The robot's top plate is what the customer sees first, and it should look like a printed circuit. It also works: pupils screw sensors and small servos to it with M3 screws, 0.1 kg in all, and run jumper wires up through it from a 47 x 35 mm breadboard that lies below, centred at (1.2, 0).

Coordinates are in mm from the plate's centre, x to the rear. Three pillars carry it, at (-26.5, ±26.5) and (37.5, 0). Each has an M3 stud 6 mm long and a nut 5.5 across flats and 2.4 high.

Someone will lean on it: take 30 N at (-7, 8.6). The robot is used indoors and is stored in a 95 mm square pocket. 3,000 a year.

I let the pattern do the work. Tracks 1.8 mm wide with 4.4 mm pads give the circuit look and pass thin leads. Nineteen 3.2 mm holes take M3 screws, eight of them in two rows at 7 mm pitch. A 26.5 x 9 mm window over the breadboard passes the jumper wires.

So many cuts suit a laser, and 2 mm acrylic needs no finishing. On the 6 mm studs this thickness leaves 4 mm for a 2.4 mm nut. The outline is a full 84 mm disc.

The cuts cost strength, so I checked the worst line across the plate, along the crosswise legs of the two long tracks. There 32 mm of material is left. The 30 N hand bends it with about 345 N mm, which is 16 MPa on average against some 65 at break. The tracks have round ends, and the window and slots have 0.4 mm corners.

That line isn't the weakest place, though. The long, short and rear tracks each start and end close to the rim, so with all their legs cut the land behind each would hang by two necks, 2.4 to 4.5 mm wide. The rear land holds a pillar. A push of 30 N at the screw hole (21, 0) puts 22 N on that pillar, which would be 11 N on each 2.4 mm neck at a lever of 9 mm: up to 63 MPa, which is the break. So each of these tracks leaves out one leg: the one at y = ±15 in the long tracks, the one at y = ±22 in the short ones, and the slanting one from (28.3, 0) to (36.5, -8.2) in the rear one. That leaves bridges 23, 9 and 7.8 mm wide. The same push then bends the rear bridge with 145 N mm at most, which is 28 MPa.

CAD program (CadQuery, mm):

```python
"""Top deck."""

import math
import cadquery as cq

SIDES = (-1, 1)
DECK_D = 84
DECK_T = 2
PILLAR_CIRCLE, PILLAR_ANGLES = 75, (135, 225, 0)
PILLARS = [(PILLAR_CIRCLE / 2 * math.cos(math.radians(a)), PILLAR_CIRCLE / 2 * math.sin(math.radians(a))) for a in PILLAR_ANGLES]
M3_CLEAR = 3.2
TRACK_W, PAD_D, CUT_CORNER = 1.8, 4.4, 0.4
LONG_TRACK = [(2, 35.5), (-1, 32.5), (-1, 20), (4, 15), (29, 15), (31.5, 17.5)]
SHORT_TRACK = [(15, 32), (10, 27), (10, 22), (21, 22), (25, 26)]
REAR_PAD_X, REAR_PAD_Y = 36.5, 8.2
REAR_TRACK = [(REAR_PAD_X, REAR_PAD_Y), (REAR_PAD_X - REAR_PAD_Y, REAR_PAD_Y), (REAR_PAD_X - REAR_PAD_Y, 0), (REAR_PAD_X, -REAR_PAD_Y)]
HOOK_TRACK = [(-21, -10), (-16, -10), (-12, -14), (-12, -24)]
FRONT_PAD_Y, FRONT_JOG = 10.5, 4
TOP_FRONT_X = -28.3
WINDOW_AT, WINDOW_L, WINDOW_W = (3.2, 0), 26.5, 9
VENT_AT, VENT_L, VENT_W, VENT_PITCH, VENTS = (-13.3, 23), 11.5, 2, 5, 4
ROW_X, ROW_Y, ROW_PITCH = 0, 8.6, 7
CORNER_ROW_X, CORNER_ROW_Y, CORNER_COLUMN_X, CORNER_COLUMN_PITCH = (-31, -25), 19, -19.2, 6.6
FRONT_PAIR_X = -16.5
TOP_HOLES = [
    *[(ROW_X + k * ROW_PITCH, ROW_Y) for k in range(3)],
    *[(ROW_X + k * ROW_PITCH, -ROW_Y) for k in range(5)],
    *[(x, side * CORNER_ROW_Y) for x in CORNER_ROW_X for side in SIDES],
    *[(CORNER_COLUMN_X, -CORNER_ROW_Y - k * CORNER_COLUMN_PITCH) for k in range(3)],
    (ROW_X + 3 * ROW_PITCH, 0), (FRONT_PAIR_X, 0), REAR_TRACK[2], HOOK_TRACK[-1],
]
TOP_PADS = [(ROW_X - ROW_PITCH, -ROW_Y), (FRONT_PAIR_X, ROW_Y), REAR_TRACK[0], REAR_TRACK[-1], HOOK_TRACK[0]]
TOP_SQUARE = (-10.5, -32)


def mirrored(points):
    """A list of points, and its image on the other side of the robot."""
    return [[(x, side * y) for x, y in points] for side in SIDES]


def cut_tracks(body, paths, width=TRACK_W):
    """Round-ended cuts along the given paths."""
    for path in paths:
        for (x0, y0), (x1, y1) in zip(path, path[1:]):
            length = math.hypot(x1 - x0, y1 - y0)
            angle = math.degrees(math.atan2(y1 - y0, x1 - x0))
            middle = ((x0 + x1) / 2, (y0 + y1) / 2)
            body = body.pushPoints([middle]).slot2D(length + width, width, angle).cutThruAll()
    return body


def cut_rounded(body, at, length, width):
    """A rectangular cut with rounded corners."""
    cutter = (
        cq.Workplane("XY")
        .box(length, width, DECK_T, centered=(True, True, False))
        .edges("|Z")
        .fillet(CUT_CORNER)
        .translate((at[0], at[1], 0))
    )
    return body.cut(cutter)


def cut_front(body, x):
    """The bow-shaped track with two round pads and a square one, at the front of the deck."""
    bow = [(x, FRONT_PAD_Y), (x - FRONT_JOG, FRONT_PAD_Y - FRONT_JOG), (x - FRONT_JOG, FRONT_JOG - FRONT_PAD_Y), (x, -FRONT_PAD_Y)]
    body = cut_tracks(body, [bow])
    body = body.pushPoints([(x - FRONT_JOG / 2, 0)]).rect(FRONT_JOG, TRACK_W).cutThruAll()
    body = body.pushPoints([bow[0], bow[-1]]).circle(PAD_D / 2).cutThruAll()
    return cut_rounded(body, (x, 0), PAD_D, PAD_D)


side_tracks = mirrored(LONG_TRACK) + mirrored(SHORT_TRACK)
# These tracks start and end close to the rim, so each leaves out a leg as a bridge to the land behind it
bridged_tracks = [piece for path in side_tracks for piece in (path[:-2], path[-2:])] + [REAR_TRACK[:-1]]

deck = cq.Workplane("XY").circle(DECK_D / 2).extrude(DECK_T)
deck = cut_tracks(deck, [*bridged_tracks, HOOK_TRACK])
deck = cut_front(deck, TOP_FRONT_X)
deck = (
    deck.pushPoints([*TOP_PADS, *[path[end] for path in side_tracks for end in (0, -1)]])
    .circle(PAD_D / 2)
    .cutThruAll()
    .pushPoints([*TOP_HOLES, *PILLARS])
    .circle(M3_CLEAR / 2)
    .cutThruAll()
)
deck = cut_rounded(deck, TOP_SQUARE, PAD_D, PAD_D)
deck = cut_rounded(deck, WINDOW_AT, WINDOW_L, WINDOW_W)
for k in range(VENTS):
    vent_y = VENT_AT[1] + (k - (VENTS - 1) / 2) * VENT_PITCH
    deck = cut_rounded(deck, (VENT_AT[0], vent_y), VENT_L, VENT_W)

result = deck
```
